40,000 a year, two in each drive: the piece that ends the swing of an air vane, one on each side of the chamber.

Take the shaft axis and the chamber's middle as datum, and measure angles from the radial line through the piece's two floor pockets. Bore 45, floors at ±22.5 with R3 corners. The hub's rims sweep to radius 12.6. Each pocket is centred at radius 17, 6.0 radially by 4.8 across below a 0.4 lead-in, 3.4 deep, narrowing at 3° a side. Under load the piece moves 0.15 mm across, until it bears in the pockets.

The blade lands on one side with a soft flat flank: a plane 5.2 mm from the axis, whose normal stands at 33°. On the other side the room ends 46° from the line at the bore. Landing torque is 6.7 N m. Air must reach the blade while it rests here. Assemblers shouldn't have to look which way round it goes.

The blade pushes with 6.7 N m / 17 mm = 394 N, half to each pocket. A tenon 5.5 x 4.5 and 3 long takes that at a lever of about 1.75 mm, which makes 19 MPa. PA6-GF30 carries this easily and suits moulding at 40,000 a year.

I make both ends and both flanks alike, so the piece fits either way round and one mould serves both sides. Each flank follows the blade's landing plane, but at 32.5°, since the play in the pockets takes up half a degree.

A solid block would shrink unevenly and shut the air off. Instead, a 2.5 mm web stands toward the hub, with ribs about 2.3 thick at 5 mm pitch behind it. Eight channels between them run from flank to flank and bring air to the resting blade. The ribs' outer edges seat on the bore with 0.05 mm of play, so the piece can't tip. The web starts at radius 13.1, clear of the rims, and the ends are bevelled for the chamber's corners.

The part in build123d (millimetres):

```python
"""Stop segment."""

from math import radians, tan
from build123d import *

body_d = 65.7
swing = 90
cushion = 0.5  # the blade meets its stop so many degrees early, and its flank gives that much at 6 bar
bore_d = 45
floor_z = 22.5
mould_draft = 0.5
flank_offset = 5.2
flank_draft = 2
rib_t = 2.4
rib_pitch = 5
wall_play = 0.25
rib_root_r = 0.6
tenon_r = 17
tenon_h = 3
stop_angle = 10
stop_gaps = 8
stop_bore_d = 26.2
stop_play = 0.05  # a stop segment seats on the bore
web_t = 2.5
stop_half_w = 15.4
stop_parting = 16.2
stop_end_r = 20.2
tenon_l, tenon_w, tenon_corner = 5.5, 4.5, 1
tenon_draft = 3
mortise_lead = 0.4
bore_r = bore_d / 2


def beyond_flank(turn):
    """All that lies outside the blade's right flank when the blade is turned from straight down."""
    with BuildSketch() as side:
        with PolarLocations(flank_offset, 1, turn - flank_draft):
            Rectangle(body_d, 2 * body_d, align=(Align.MIN, Align.CENTER))
    return side.sketch


def stop_outline():
    """The stop segment, turned so that its tenon lies on x; either flank can stop the blade."""
    turn = swing / 2 - cushion - stop_angle
    with BuildSketch() as outline:
        Circle(bore_r - stop_play)
        Circle(stop_bore_d / 2, mode=Mode.SUBTRACT)
        add(beyond_flank(turn), mode=Mode.INTERSECT)
        add(mirror(beyond_flank(turn), Plane.XZ, mode=Mode.PRIVATE), mode=Mode.INTERSECT)
        Rectangle(body_d, 2 * stop_half_w, mode=Mode.INTERSECT)
    return outline.sketch


def stop_tenon():
    with BuildPart() as peg:
        with BuildSketch(Plane((tenon_r, 0, floor_z))):
            Rectangle(tenon_l, tenon_w)
        extrude(amount=tenon_h, taper=tenon_draft)
        fillet(peg.edges().group_by(Axis.Z)[1], tenon_corner)
        extrude(peg.faces().sort_by(Axis.Z)[0], amount=1)
        chamfer(peg.edges().group_by(Axis.Z)[-1], mortise_lead)
    return peg.part


slope = tan(radians(mould_draft))
with BuildPart() as stop:
    extrude(stop_outline(), amount=floor_z)
    # Ends drafted both ways from the parting, and bevelled to clear the chamber's corner
    end = floor_z - wall_play
    with BuildSketch(Plane.XZ):
        Polygon((0, 0), (bore_r, 0), (bore_r, end - (bore_r - stop_parting) * slope), (stop_parting, end), (0, end - stop_parting * slope), align=None)
    extrude(amount=bore_r, both=True, mode=Mode.INTERSECT)
    with Locations((0, 0, end)):
        Cone(stop_end_r + end, stop_end_r, end, align=(Align.CENTER, Align.CENTER, Align.MAX), mode=Mode.INTERSECT)
    # Air channels between the ribs, down to the web
    with BuildPart(mode=Mode.SUBTRACT) as channels:
        mouth = (rib_pitch - rib_t) / 2 + 0.1
        with BuildSketch(Plane.XZ):
            with GridLocations(0, rib_pitch, 1, stop_gaps):
                Polygon((1, -mouth + bore_r * slope), (bore_r + 1, -mouth), (bore_r + 1, mouth), (1, mouth - bore_r * slope), align=None)
        extrude(amount=bore_r, both=True)
        Cylinder(stop_bore_d / 2 + web_t, 2 * floor_z, rotation=(0, 0, 180), mode=Mode.SUBTRACT)
        fillet(channels.edges().filter_by(GeomType.ELLIPSE), rib_root_r)
    add(stop_tenon())
    mirror(about=Plane.XY)

result = stop.part
```
